At the outer end of each drone arm an octagonal carbon tube, 35 mm across flats and 33 inside, has to be closed against water and joined to a level motor plate. With the arm joint's centre as datum, the tube rises at 6° and ends 300 mm along its axis, the plate starts 304 mm out, its top lies 24 mm up and takes four M3 screws from below at 310 and 325 mm out and ±12 mm to the side, and three leads leave through a rubber grommet made for a 12 mm hole in a 2 mm panel. The rotor, 368 mm out, lifts with up to 88 N and twists with 1.35 N m, in rain and at -20 to 60 °C; the need is 600 a year.

The part turns a sloping tube into a level seat, so the 6° is cut into it. It starts as 6061-T6 bar bored on the lathe; the rest is milled, the seat on an angle plate. It is then anodised black, for bare aluminium corrodes against wet carbon.

An octagonal tenon, 32.8 mm across flats and 20 mm long, is bonded into the tube with 0.1 mm of glue all round, and its flats set the seat level. The 38 mm shoulder just covers the tube's corners. An end wall, thinned to 2 mm round a 12 mm hole, takes the grommet.

Two cheeks, each 7 mm wide, reach out over the plate, with the leads passing between them. Lift presses the plate up against their ends, so the inner screws see less than 100 N each. They have 8 mm of M3 thread. Above the screws the cheeks are cut down.

CAD program (FreeCAD, mm):

```python
"""Spar end. Shuts the spar; the motor plate is screwed under its two cheeks.

The origin is the middle of the tube's outer end, not the arm joint; z runs outward along the tube's axis, and y up, square to it.
"""

import math

import FreeCAD as App
import Part
from FreeCAD import Vector

GLUE = 0.1  # epoxy between tenon and tube
PLATE = 2  # end wall round the grommet's hole
PORT_D = 12
SPAR_AF, SPAR_WALL, SPAR_RISE = 35, 1, 6  # octagonal; it rises from the middle of the joint
SPAR_TO = 300
TENON_AF, TENON_BORE_D = SPAR_AF - 2 * SPAR_WALL - 2 * GLUE, 30.5
END_TENON_L = 20
END_D, END_WALL, END_L, END_RECESS_D = 38, 3, 30, 18
CHEEK_IN, CHEEK_OUT, CHEEK_STEP = 8.5, 15.5, (3, 8)  # the step's height above the axis, and where it starts
SEAT_X, SEAT_HOLES = 303.5, [(x, y) for x in (310, 325) for y in (-12, 12)]  # for the motor plate
SEAT_THREAD_L, SEAT_DRILL_L = 8, 9.5
LEAD_IN = 0.5
MOTOR_Z = 24
ACROSS = App.Rotation(Vector(0, 1, 0), 90) * App.Rotation(Vector(0, 0, 1), 90)  # across an arm: z outward, y up
SPAR = App.Rotation(Vector(0, 1, 0), -SPAR_RISE) * ACROSS
SPAR_END = App.Placement(SPAR.multVec(Vector(0, 0, SPAR_TO)), SPAR)
SEAT = SPAR_END.inverse() * App.Placement(Vector(0, 0, MOTOR_Z), App.Rotation())  # the plane of the motor's foot, in the spar end


def octagon(flats):
    radius = flats / 2 / math.cos(math.radians(22.5))
    angles = [math.radians(22.5 + 45 * i) for i in range(8)]
    points = [Vector(radius * math.cos(a), radius * math.sin(a), 0) for a in angles]
    return Part.Face(Part.makePolygon(points + points[:1]))


def tenon(length):
    """What is bonded into the spar, from z = 0 up, with a lead-in."""
    solid = octagon(TENON_AF).extrude(Vector(0, 0, length))
    return solid.makeChamfer(LEAD_IN, [e for e in solid.Edges if e.CenterOfMass.z > length - 0.01])


blank = Part.makeCylinder(END_D / 2, END_L)
blank = blank.cut(Part.makeCylinder(PORT_D / 2, END_L))
blank = blank.cut(Part.makeCylinder(END_RECESS_D / 2, END_WALL - PLATE))

root = tenon(END_TENON_L).rotated(Vector(0, 0, 0), Vector(1, 0, 0), 180)
root = root.cut(Part.makeCylinder(TENON_BORE_D / 2, END_TENON_L, Vector(0, 0, -END_TENON_L)))
end = root.fuse(blank).removeSplitter()

# between the cheeks, and outside them
for x_from, x_to in [(-END_D, -CHEEK_OUT), (-CHEEK_IN, CHEEK_IN), (CHEEK_OUT, END_D)]:
    end = end.cut(Part.makeBox(x_to - x_from, 2 * END_D, END_L, Vector(x_from, -END_D, END_WALL)))
end = end.cut(Part.makeBox(END_D, END_D, END_L, Vector(-END_D / 2, *CHEEK_STEP)))

seat = Part.makeBox(2 * END_L, END_D, END_D, Vector(SEAT_X, -END_D / 2, -END_D))
end = end.cut(seat.transformed(SEAT.toMatrix()))
for x, y in SEAT_HOLES:
    thread = Part.makeCylinder(1.5, SEAT_THREAD_L, Vector(x, y, 0))  # M3
    drill = Part.makeCylinder(1.25, SEAT_DRILL_L, Vector(x, y, 0))
    end = end.cut(thread.transformed(SEAT.toMatrix()))
    end = end.cut(drill.transformed(SEAT.toMatrix()))

result = end.removeSplitter()
Part.show(result)
```
